Behind a small cover at the tail of the robot's hull are the plugs of its control board. Rain and track spray must stay out, and a dealer will open the cover now and then with a screwdriver or key.

The hull's opening is 156 × 40 mm with 4 mm corners, in a flat wall. The cover has a shallow recess for your seal, 168 × 52 mm with 10 mm corners and 2 mm deep, centred on the opening. Six M4 screws outside the recess pull the cover down until metal meets metal. Plugs and fingers pass through the opening, so nothing may hang into it. The seal should stay on the cover when that comes off. We need 100 a year.

With metal meeting metal, the recess leaves 2 mm for the seal. Closed-cell EPDM foam of 3 mm is squeezed by a third there. That takes up small errors of the hull's wall, and the cells don't soak up water. Solid rubber would need far more force for the same squeeze.

The inside follows the opening exactly, 156 × 40 mm with 4 mm corners, so the way for the plugs stays free. The outside is 167 × 51, which leaves 0.5 mm all round in the recess. The band is then 5.5 mm wide, and the screws lie outside it, so it needs no holes.

The foam has an adhesive back and stays on the cover. A laser cuts it from sheet; 100 a year don't need a die.

CAD program (CadQuery, mm):

```python
"""Tail gasket."""

import cadquery as cq

FOAM_T = 3
FOAM_W = 6
TAIL_OPENING = (156, 40)


def panel(w, h, r):
    return cq.Sketch().rect(w, h).vertices().fillet(r).reset()


def seat_round(opening, r, wide=FOAM_W):
    """The outline of a gasket's seat round an opening."""
    return panel(opening[0] + 2 * wide, opening[1] + 2 * wide, r + wide)


opening = TAIL_OPENING
r = 4

gasket = (
    cq.Workplane("XY")
    .placeSketch(seat_round(opening, r, wide=FOAM_W - 0.5))
    .extrude(FOAM_T)
    .cut(cq.Workplane("XY").placeSketch(panel(*opening, r)).extrude(FOAM_T))
)

result = gasket
```
